Design the hub that joins reducer, bearing and tool flange in the wrist of a palletizing robot. One per robot, 12 a year. Everything shares one upright axis.

- Crossed roller bearing, 60 x 90 x 13 mm: the hub carries its inner ring, which must be clamped endwise between hub and tool flange.
- Above, 20 mm over the bearing's lower face, sits the reducer's steel cup. Its boss is 40 mm across and 5 mm thick, with a 20 mm centring hole and eight M6 screws on a 30 mm circle.
- Below, the tool flange has a 24 mm centring spigot, 4 mm long, and eight M5 screws on a 38 mm circle.
- Torque: 157 N m peak. About 100 kg hangs from the flange.
- It runs in grease, behind a seal.

Three parts must share one axis, so this is a turned piece. The bearing's seat and the flange's recess are cut in one chucking, and C45 gives strong threads.

The bearing sits on a 60 mm diameter against a 68 mm shoulder. That seat is 12.8 mm long for a 13 mm ring, so the flange meets the ring 0.2 mm before it meets the hub and clamps it. On top, a 20 mm spigot centres the cup and ends inside its 5 mm boss. Underneath, a 24 mm recess, 4.8 mm deep, takes the flange's spigot.

The two screw circles enter from opposite ends of a body only 20 mm high, and their drillings overlap in depth. I turn one circle by 22.5° against the other, which leaves over 2 mm of steel between the threads. The M6 threads are 10 mm deep and the M5 threads 11 mm. The middle stays solid, so grease can't pass into the flange.

The part in FreeCAD (millimetres):

```python
"""Output hub. z runs up from the wrist's level tilting axis; the bearing's lower face lies at z = -133."""

import math
import FreeCAD as App
import Part
from FreeCAD import Vector

PITCH = {5: 0.8, 6: 1}
CORE = {5: 4.2, 6: 5}
NIP = 0.2  # what clamps a bearing's ring stands so far off its own seat
LEAD_IN = 0.5
SLIP = 0.04  # comes off a spigot or shaft that slides into its seat
UP = Vector(0, 0, 1)
DOWN = Vector(0, 0, -1)

TOOL_BEARING_BORE = 60  # crossed rollers
TOOL_BEARING_WIDTH = 13
SPIGOT_H = 4
CUP_BORE = 20
CUP_CIRCLE = 30
TOOL_BEARING_Z = -133
CUP_Z = -113
HUB_D = 68
HUB_CIRCLE = 38
HUB_PILOT = 24


def ring(z, diameter, count, start=0):
    angles = [math.radians(start + k * 360 / count) for k in range(count)]
    return [Vector(diameter / 2 * math.cos(a), diameter / 2 * math.sin(a), z) for a in angles]


def tapped(places, size, depth, out=UP):
    """Cutters for like holes; each place lies in the mouth with out pointing out of the piece."""
    cutters = []
    for p in places:
        cutters.append(Part.makeCylinder(size / 2, depth, p, -out))
        cutters.append(Part.makeCylinder(CORE[size] / 2, math.ceil(3 * PITCH[size]), p - out * depth, -out))
    return cutters


def cup_screws(z):
    return ring(z, CUP_CIRCLE, 8)


TOOL_BEARING_TOP = TOOL_BEARING_Z + TOOL_BEARING_WIDTH
HUB_BOTTOM = TOOL_BEARING_Z + NIP
HUB_TOP = CUP_Z + SPIGOT_H
PILOT_END = TOOL_BEARING_Z + SPIGOT_H + 1
SPIGOT_D = CUP_BORE - SLIP

# r, z of the half section. Each edge that stands out has a lead-in.
OUTPUT_HUB = [
    (TOOL_BEARING_BORE / 2 - LEAD_IN, HUB_BOTTOM),
    (TOOL_BEARING_BORE / 2, HUB_BOTTOM + LEAD_IN),
    (TOOL_BEARING_BORE / 2, TOOL_BEARING_TOP),
    (HUB_D / 2 - LEAD_IN, TOOL_BEARING_TOP),
    (HUB_D / 2, TOOL_BEARING_TOP + LEAD_IN),
    (HUB_D / 2, CUP_Z - LEAD_IN),
    (HUB_D / 2 - LEAD_IN, CUP_Z),
    (SPIGOT_D / 2, CUP_Z),
    (SPIGOT_D / 2, HUB_TOP - LEAD_IN),
    (SPIGOT_D / 2 - LEAD_IN, HUB_TOP),
    (0, HUB_TOP),
    (0, PILOT_END),
    (HUB_PILOT / 2, PILOT_END),
    (HUB_PILOT / 2, HUB_BOTTOM + LEAD_IN),
    (HUB_PILOT / 2 + LEAD_IN, HUB_BOTTOM),
]
OUTPUT_HUB_HOLES = tapped(cup_screws(CUP_Z), 6, 10) + tapped(ring(HUB_BOTTOM, HUB_CIRCLE, 8, 22.5), 5, 11, DOWN)

section = Part.Face(Part.makePolygon([Vector(r, 0, z) for r, z in OUTPUT_HUB + OUTPUT_HUB[:1]]))
hub = section.revolve(Vector(0, 0, 0), UP, 360)
hub = hub.cut(OUTPUT_HUB_HOLES).removeSplitter()

result = hub
Part.show(result)
```
